- This plate closes the top of a drone's hub, and eight arm-locking levers turn on it.
- Datum: hub centre. Arm lines every 45° from −22.5°.
- Below it on each arm line are M3 bracket threads, 163 mm out and 13 mm to either side, and 120 mm out. Column threads, also M3, are 89 mm out on the arm lines and 123 mm out at 45°, 135° and so on.
- Each lever turns on a 4 mm shoulder, 163 mm out. Its 3.8 mm peg, 1.7 mm long, sits 7 mm from that axis, on the hub's side when locked. The lever must stop after 75°, anticlockwise from above.
- A power board, 126 mm over its corners, must go in and out from above. A 190 mm round cover closes that way.
- Cables rise between the arms to units on the cover.
- Owners want spare 3 mm holes for aerials.
- Each bracket pushes inward with 230 N.
- Yearly need: 2,000.

Most of this plate's work is giving access, so I start with the openings. A 146 mm hole in the middle passes the 126 mm board and stays inside the columns at 89 mm. Eight windows, 66 × 22 mm and centred 101 mm out between the arm lines, let the cables up and take off weight.

What is left is 2 mm phenolic laminate, drilled and routed. A 38 mm wide finger runs out under each lever to carry the bracket's outer screws.

The lever's stop costs no extra piece. The peg runs in a curved slot 4.2 mm wide, on a 7 mm radius about the lever's hole. I draw the slot's centre line 72.5° long, because the peg's play in the slot adds the rest of the 75°. The narrow slots need a 3 mm cutter. The lever's hole is 4.1 mm, a close fit on its shoulder. Ten spare 3 mm holes lie near the rim. Two of them, at x = 36 and y = ±118 mm, lie between a bracket and the compass, whose mast folds down to either side. They clear the bracket by 5 mm and the folded compass by 8 mm. At x = −42 mm each would overlap the top of the bracket below it by 0.8 mm, so a 3 mm screw couldn't pass, and at x = −36 mm an aerial would touch the folded compass.

The model, in CadQuery:

```python
"""Upper plate."""

from math import cos, degrees, hypot, radians, sin
import cadquery as cq

SIDES = (1, -1)


def polar(radius, angle):
    return radius * cos(radians(angle)), radius * sin(radians(angle))


def ring(radius, count, first=0):
    return [polar(radius, first + 360 * k / count) for k in range(count)]


CLEAR = {2.5: 2.9, 3: 3.4, 4: 4.5}
SHOULDER_HOLE = 4.1
ARMS = 8
FIRST_ARM = -22.5
PLATE_T = 2
HUB_D, VALLEY, FINGER = 337.5, 135, 38
WINDOW_R, WINDOW_L, WINDOW_W = 101, 66, 22
OPENING_D = 146  # under the cover
COLUMN_R = 89
COLUMNS = ring(COLUMN_R, ARMS, FIRST_ARM)
RIM_COLUMNS = ring(123, 4, 45)
SPARE_D, SPARE_HOLES = 3, [*ring(129.5, 4, 45), (130, 10), (122, -13), *[(x, s * 118) for x in (36, -66) for s in SIDES]]  # for the owner's masts and aerials, clear of the brackets and the folded compass
BRACKET_SCREWS = [(163, 13), (163, -13), (120, 0)]
LEVER_R = 163
LEVER_TURN = 75
PEG_R, PEG_D, PEG_SLOT = 7, 3.8, 4.2


def from_centre(edge):
    return hypot(edge.Center().x, edge.Center().y)


def hub_outline():
    fingers = (
        cq.Workplane("XY")
        .polarArray(HUB_D / 2 - 20, FIRST_ARM, 360, ARMS)
        .rect(40, FINGER)
        .extrude(PLATE_T)
    )
    return (
        cq.Workplane("XY")
        .polyline(ring(VALLEY / cos(radians(180 / ARMS)), ARMS, FIRST_ARM))
        .close()
        .extrude(PLATE_T)
        .union(fingers)
        .edges("|Z").filter(lambda e: from_centre(e) < HUB_D / 2).fillet(10)
        .edges("|Z").filter(lambda e: from_centre(e) > HUB_D / 2).fillet(3)
    )


def hub_window():
    inner = WINDOW_L / 2 - WINDOW_W * cos(radians(65)) / sin(radians(65))
    r0, r1 = WINDOW_R - WINDOW_W / 2, WINDOW_R + WINDOW_W / 2
    return (
        cq.Workplane("XY")
        .polyline([(r0, -inner), (r1, -WINDOW_L / 2), (r1, WINDOW_L / 2), (r0, inner)])
        .close()
        .extrude(PLATE_T)
        .edges("|Z").fillet(4)
    )


def peg_point(radius, angle):
    x, y = polar(radius, angle)
    return LEVER_R + x, y


short = degrees((PEG_SLOT - PEG_D - 0.1) / 2 / PEG_R)
start, end = 180 + short, 180 + LEVER_TURN - short
middle = (start + end) / 2
r_in, r_out = PEG_R - PEG_SLOT / 2, PEG_R + PEG_SLOT / 2

arm_holes = (
    cq.Workplane("XY")
    .pushPoints(BRACKET_SCREWS).circle(CLEAR[3] / 2)
    .pushPoints([(LEVER_R, 0)]).circle(SHOULDER_HOLE / 2)
    # ends the lever's turn
    .moveTo(*peg_point(r_out, start))
    .threePointArc(peg_point(r_out, middle), peg_point(r_out, end))
    .tangentArcPoint(peg_point(r_in, end), relative=False)
    .threePointArc(peg_point(r_in, middle), peg_point(r_in, start))
    .tangentArcPoint(peg_point(r_out, start), relative=False)
    .close()
    .extrude(PLATE_T)
)

plate = (
    hub_outline()
    .faces(">Z").workplane(origin=(0, 0, 0))
    .hole(OPENING_D)
    .pushPoints(COLUMNS + RIM_COLUMNS).hole(CLEAR[3])
    .pushPoints(SPARE_HOLES).hole(SPARE_D)
)
window = hub_window()
for k in range(ARMS):
    turn = 360 * k / ARMS
    plate = plate.cut(window.rotate((0, 0, 0), (0, 0, 1), turn))
    plate = plate.cut(arm_holes.rotate((0, 0, 0), (0, 0, 1), FIRST_ARM + turn))

result = plate
```
